Round the outer side of a 280 mm disc brush, something must keep dirty water from being thrown out under a floor scrubber's brush cover. The cover's wall has a radius of about 164.5 mm about the brush's axis and five 4.5 mm holes, 38° apart, 11 mm above its lower rim. A steel band 22 mm high and 1 mm thick will lie outside, level with the rim and with the same holes. In work the rim is 47 mm above the floor, and as the brush wears it sinks by up to 10 mm. A tyre comes within 181 mm of the axis. The piece drags through detergent and over small steps, and 240 are needed each year.

It has to bend when it meets the floor, so it is natural rubber sheet, 3 mm thick. The strip is cut flat by laser with its five holes and bent by hand round the cover, where the screwed steel band holds its curve; on a form it would only spring back. This needs no mould.

It is 67 mm high: 22 mm lie under the steel band, and 45 mm hang below the cover's rim. With a new brush that leaves 2 mm over the floor, enough to stop spray without wearing the edge. With a worn brush the edge meets the floor and folds by 8 mm.

The inner radius of 164.6 mm lies on the cover and stays 24 mm off the bristles. The arc of 168° covers the outer side and takes in all five holes, which span 152°. The outside radius of 167.6 mm leaves 13 mm to the tyre before the band is added.

CAD program (CadQuery, mm):

```python
"""Skirt, about the brush's axis. It is drawn with the brush raised by 40 mm: z 0 is the floor, and the cover's rim is at z 87, in work at 47."""

import cadquery as cq

SHROUD_LOW = 87
SKIRT_R = 164.6
SKIRT_T = 3
SKIRT_LOW = 42
SKIRT_ARC = 168
SKIRT_BAND_H = 22
SKIRT_SCREW_STEP = 38


def curved(radius, thickness, arc, z0, z1):
    """A rolled strip about z, symmetric about x."""
    return (
        cq.Workplane("XZ")
        .polyline([(radius, z0), (radius + thickness, z0), (radius + thickness, z1), (radius, z1)])
        .close()
        .revolve(arc, (0, 0, 0), (0, 1, 0))
        .rotate((0, 0, 0), (0, 0, 1), -arc / 2)
    )


def radial_peg(radius, angle, z, diameter, r0, r1):
    """A cylinder pointing out from the z axis, from r0 to r1 beyond that radius."""
    return (
        cq.Workplane("YZ", origin=(radius + r0, 0, z))
        .circle(diameter / 2)
        .extrude(r1 - r0)
        .rotate((0, 0, 0), (0, 0, 1), angle)
    )


SKIRT_SCREW_Z = SHROUD_LOW + SKIRT_BAND_H / 2
SKIRT_HOLES = [k * SKIRT_SCREW_STEP for k in range(-2, 3)]
SKIRT_HOLE = 4.5

skirt = curved(SKIRT_R, SKIRT_T, SKIRT_ARC, SKIRT_LOW, SHROUD_LOW + SKIRT_BAND_H)
for angle in SKIRT_HOLES:
    skirt = skirt.cut(radial_peg(SKIRT_R, angle, SKIRT_SCREW_Z, SKIRT_HOLE, -2, 6))

result = skirt
```
